- One of two side arms of a swing-down castor leg on a floor grinder. Need: 800 a year.
- Datum: the leg's pivot axis. A round boss of 56 mm diameter is to be welded into the arm there.
- A castor plate, 10 mm thick and 100 mm wide, is welded square to the arm's inner face, with its outer side 59 mm from the axis.
- Opposite the castor, 50 mm from the axis, sits an M12 stop screw that runs in a slot of the machine's frame.
- A 12 mm spring plunger in the frame, 68 mm from the axis, must hold the leg in two positions 114 degrees apart. Stowed, the plunger lies on the castor's side, on the line through stop screw and axis.
- Load: the castor carries 1.7 kN, twice that over bumps, and trails 40 mm to either side of its swivel axis, which crosses the pivot.
- Wet sites, rough handling.

Everything the arm must hold lies close round the pivot, so it is a plain disc of 83 mm radius, cut by laser from 8 mm S235. That leaves nearly 9 mm of steel outside the plunger holes. It also backs the whole end of the castor plate, whose corners lie 77 mm from the axis, so the weld can run round it, except beside the stowed plunger hole, whose edge is only 2.7 mm from the plate.

A 56.2 mm hole takes the boss. Two holes of 12.6 mm, 114 degrees apart at 68 mm radius, let the 12 mm plunger drop in easily. The M12 thread for the stop screw is tapped straight into the plate.

Over a bump the trailing castor twists the leg with 3,400 × 0.04 = 136 N m. Shared by two arms, that is 1.0 kN at each plunger, or 10 MPa of bearing pressure on 12 × 8 mm.

The arm is symmetrical through its thickness, so one piece serves both sides. It is powder coated after welding.

The model, in FreeCAD:

```python
"""Leg arm."""

import math
import FreeCAD as App
import Part
from FreeCAD import Vector

LEG_ANGLES = (-24, 90)


def polar(r, angle):
    return (r * math.cos(math.radians(angle)), r * math.sin(math.radians(angle)))


PIVOT_BOSS_D = 56
LOCK_PIN = 12
STOP_THREAD = 12
LOCK_HOLE = LOCK_PIN + 0.6
ARM_LOCK = 68
ARM_STOP = 50
ARM_T = 8


def round_cuts(at, d):
    return [Part.makeCylinder(d / 2, ARM_T + 2, Vector(x, y, -1)) for x, y in at]


def arm_cuts():
    return round_cuts([(0, 0)], PIVOT_BOSS_D + 0.2) + round_cuts([(-ARM_STOP, 0)], STOP_THREAD)


arm = Part.makeCylinder(ARM_LOCK + 15, ARM_T)
cuts = arm_cuts()
cuts += round_cuts([polar(ARM_LOCK, LEG_ANGLES[-1] - a) for a in LEG_ANGLES], LOCK_HOLE)
for c in cuts:
    arm = arm.cut(c)

result = arm
Part.show(result)
```
